Design the shaft that carries the customer's pulley and three planet gears. Positions run rearward from the mounting face. Pulley end: 25 k6 to -60, M10 end thread, 8 x 7 x 45 key on top centred at -32, hub shoulder at -4.5. Then come a 32 mm seal (-2.7 to 7.3), an M35 x 1.5 nut (9 to 18), and bearings 35 x 62 x 14 at 18 and 55 x 80 x 13 at 70, the second backed by a 55 x 2 circlip. The planets, 29.2 mm over tips and 18 wide with a 1 mm washer each side, are centred at 55, 19.57 mm out, at 90, 210 and 330°, on 8 x 35 pins starting at 38. A 12.4 mm sun enters on the axis to 45; its 15 x 28 x 7 bearing sits at 76 behind a 2 mm spring. The shaft goes in from the rear: it must pass a 65.9 mm bore, keep its carrier behind a shoulder of 56 mm bore that runs from 32 to 34, and end before 89.5. Peak: 36 N m, plus 1,500 N sideways at -32 and 1,500 N thrust. 600 a year.

Shaft and carrier are one piece, so there is no joint to slip at 36 N m. The carrier is 61 mm across, which passes the 65.9 mm bore. Three windows, 33 mm wide and 20.3 mm long, let planet and washers in from the side with 0.3 mm of end play, and leave three pillars between two cheeks. Each pin carries 36/(3 × 0.01957) = 613 N and is held at both ends. A 3.1 mm cross hole behind each one takes a pin that stops it from walking out.

Diameters fall toward the pulley, so nut and front bearing slide on from that end. At the shoulder, bending is 1,500 × 27.5/1,534 = 27 MPa; a 1 mm root radius eases the notch there.

42CrMo4 is turned from bar, milled from three sides, induction-hardened to 54 HRC where the seal rubs, and ground on its seats.

The part in build123d (millimetres):

```python
"""Output shaft."""

import math
from build123d import *

TIGHT, FLOAT = 0.012, 0.012  # added to the bearing journals; added to the seats that bearing rings slide into
BREAK, LEAD_IN, WIDE_LEAD_IN = ("chamfer", 0.3), ("chamfer", 0.5), ("chamfer", 1)
PITCH = {2.5: 0.45, 3: 0.5, 4: 0.7, 5: 0.8, 8: 1.25, 10: 1.5, 35: 1.5}
TAP_DRILL = {2.5: 2.05, 3: 2.5, 4: 3.3, 5: 4.2, 8: 6.8, 10: 8.5}
FRONT_BEARING, CARRIER_BEARING = (35, 62, 14), (55, 80, 13)
SUN_BEARING = (15, 28, 7)
THRUST_WASHER = (8, 21, 1)
OUTPUT_SEAL = (32, 75, 10)
WAVE_SPRING = (23, 27.6, 2)
CARRIER_CLIP, CLIP_LAND = (52, 2, 2.15), 3  # DIN 471 55: groove diameter, thickness, groove width
BEARING_NUT = (35, 52, 9)
NUT_ROOM = 1
FRONT_JOURNAL, CARRIER_JOURNAL, SUN_JOURNAL = (size[0] + TIGHT for size in (FRONT_BEARING, CARRIER_BEARING, SUN_BEARING))
FRONT_SEAT, CARRIER_SEAT, SUN_SEAT = (size[1] + FLOAT for size in (FRONT_BEARING, CARRIER_BEARING, SUN_BEARING))
FRONT_BEARING_AT = 18
CARRIER_BEARING_AT = 70
SUN_BEARING_AT = 76
FRONT_SEAT_END_AT, CLIP_AT = FRONT_BEARING_AT + FRONT_BEARING[2], CARRIER_BEARING_AT + CARRIER_BEARING[2]
CARRIER_END_AT = CLIP_AT + CARRIER_CLIP[1] + CLIP_LAND
SPRING_AT, NUT_AT = SUN_BEARING_AT - WAVE_SPRING[2], FRONT_BEARING_AT - BEARING_NUT[2]
FRONT_JOURNAL_AT = FRONT_BEARING_AT + 0.5
MODULE = 0.6
HELIX = 15
SUN_TEETH = 18
PLANET_TEETH = 45
FACE_MODULE = MODULE / math.cos(math.radians(HELIX))
ORBIT = FACE_MODULE * (SUN_TEETH + PLANET_TEETH) / 2
PLANET_ANGLES = (90, 210, 330)
MESH_AT = 55
PLANET_W = 18
PILOT_H = 3
SHAFT_D, SHAFT_L, SHOULDER_R, SHOULDER_PROUD = 25.01, 60, 1, 1.5  # a hub with a 1 mm chamfer seats on the shoulder, clear of pilot and seal
SHOULDER_AT, ABUTMENT_AT = -PILOT_H - SHOULDER_PROUD, FRONT_SEAT_END_AT + NUT_ROOM
THREAD_AT, THREAD_RELIEF = NUT_AT - 0.5, (32.7, 2.5)
THREAD_END_AT = FRONT_JOURNAL_AT - THREAD_RELIEF[1]
KEY_W = 8
KEY_L = 45
KEYWAY_DEPTH = 4
KEY_AT = -32
KEYWAY_W = KEY_W - 0.02  # P9
END_THREAD, END_THREAD_DEPTH, END_MOUTH = 10, 22, 12.6
CARRIER_D, CHEEK_AT, SUN_ROOM_D, SUN_ROOM_AT, ABUTMENT_D = 61, 35, 16, 42, 42
WINDOW_W, WINDOW_R, WINDOW_FLOOR, END_PLAY = 33, 4.5, 3, 0.3
WINDOW_L = PLANET_W + 2 * THRUST_WASHER[2] + END_PLAY
PIN_L = 35
PIN_AT = 38
PIN_HOLE = 7.99
CROSS_PIN, CROSS_PIN_HOLE, CROSS_PIN_GAP = (3, 12), 3.1, 0.3  # behind each planet pin and under the bearing's ring, in place of staking
CROSS_PIN_AT, CROSS_PIN_FLOOR = PIN_AT + PIN_L + CROSS_PIN_GAP + CROSS_PIN[0] / 2, CARRIER_BEARING[0] / 2 - CROSS_PIN_GAP - CROSS_PIN[1]
SHAFT_FRONT = [(SHAFT_D, -SHAFT_L, WIDE_LEAD_IN), (SHAFT_D, SHOULDER_AT, ("fillet", SHOULDER_R)), (OUTPUT_SEAL[0], SHOULDER_AT, LEAD_IN),
               (OUTPUT_SEAL[0], THREAD_AT), (BEARING_NUT[0], THREAD_AT, WIDE_LEAD_IN), (BEARING_NUT[0], THREAD_END_AT),
               (FRONT_JOURNAL, FRONT_JOURNAL_AT), (FRONT_JOURNAL, ABUTMENT_AT),
               (ABUTMENT_D, ABUTMENT_AT, BREAK), (ABUTMENT_D, CHEEK_AT, ("fillet", SHOULDER_R)), (CARRIER_D, CHEEK_AT, WIDE_LEAD_IN)]
CLIP_GROOVE = (CARRIER_CLIP[0], CARRIER_D, CARRIER_CLIP[2], CLIP_AT + CARRIER_CLIP[1] - CARRIER_CLIP[2])  # the preload keeps the clip on its rear flank
SHAFT_REAR = [(CARRIER_D, CARRIER_BEARING_AT, BREAK), (CARRIER_JOURNAL, CARRIER_BEARING_AT), (CARRIER_JOURNAL, CARRIER_END_AT, LEAD_IN)]
SHAFT_INSIDE = [(SUN_SEAT, CARRIER_END_AT, LEAD_IN), (SUN_SEAT, SPRING_AT), (SUN_ROOM_D, SPRING_AT, LEAD_IN), (SUN_ROOM_D, SUN_ROOM_AT)]


def polar(radius, angle):
    return radius * math.cos(math.radians(angle)), radius * math.sin(math.radians(angle))


PLANET_CENTRES = [polar(ORBIT, angle) for angle in PLANET_ANGLES]


def facing_rear(z):
    return Plane.XY.offset(z)


def facing_front(z):
    return Plane((0, 0, z), x_dir=(-1, 0, 0), z_dir=(0, 0, -1))


def facing_out(angle, radius, z):
    """A side face; its x runs along the main axis."""
    return Plane((*polar(radius, angle), z), x_dir=(0, 0, 1), z_dir=(*polar(1, angle), 0))


def half_section(profile):
    """The half section of a turned piece, with its edges broken."""
    with BuildSketch(Plane.XZ) as section:
        Polygon(*[(d / 2, z) for d, z, *_ in profile], align=None)
        for d, z, (kind, size) in (corner for corner in profile if len(corner) == 3):
            vertex = section.vertices().sort_by_distance((d / 2, z, 0))[0]
            (chamfer if kind == "chamfer" else fillet)(vertex, size)
    return section.sketch


def ring_section(inside, outside, width, start=0, *edge):
    return half_section([(inside, start, *edge), (outside, start, *edge), (outside, start + width, *edge), (inside, start + width, *edge)])


def drilled_depth(thread, depth):
    return depth + 2 * PITCH[thread]


def tapped_holes(face, points, thread, depth):
    with Locations(face), Locations(*points):
        Hole(thread / 2, depth)
        Hole(TAP_DRILL[thread] / 2, drilled_depth(thread, depth))


def plain_holes(face, points, diameter, depth):
    with Locations(face), Locations(*points):
        Cylinder(diameter / 2, depth, align=(Align.CENTER, Align.CENTER, Align.MAX), mode=Mode.SUBTRACT)


with BuildPart() as shaft:
    revolve(half_section([(0, -SHAFT_L), *SHAFT_FRONT, *SHAFT_REAR, *SHAFT_INSIDE, (0, SUN_ROOM_AT)]))
    revolve(ring_section(THREAD_RELIEF[0], ABUTMENT_D, THREAD_RELIEF[1], THREAD_END_AT), mode=Mode.SUBTRACT)
    revolve(ring_section(*CLIP_GROOVE), mode=Mode.SUBTRACT)
    for angle in PLANET_ANGLES:
        with BuildSketch(facing_out(angle, WINDOW_FLOOR, MESH_AT)):
            RectangleRounded(WINDOW_L, WINDOW_W, WINDOW_R)
        extrude(amount=CARRIER_D / 2, mode=Mode.SUBTRACT)
        plain_holes(facing_out(angle, CARRIER_D / 2, CROSS_PIN_AT), [(0, 0)], CROSS_PIN_HOLE, CARRIER_D / 2 - CROSS_PIN_FLOOR)
    plain_holes(facing_rear(CARRIER_END_AT), PLANET_CENTRES, PIN_HOLE, CARRIER_END_AT - PIN_AT)
    with BuildSketch(facing_out(90, SHAFT_D / 2, KEY_AT)):
        SlotOverall(KEY_L, KEYWAY_W)
    extrude(amount=-KEYWAY_DEPTH, mode=Mode.SUBTRACT)
    tapped_holes(facing_front(-SHAFT_L), [(0, 0)], END_THREAD, END_THREAD_DEPTH)
    with Locations(facing_front(-SHAFT_L)):
        CounterSinkHole(END_THREAD / 2, END_MOUTH / 2, END_THREAD_DEPTH, counter_sink_angle=60)

result = shaft.part
```
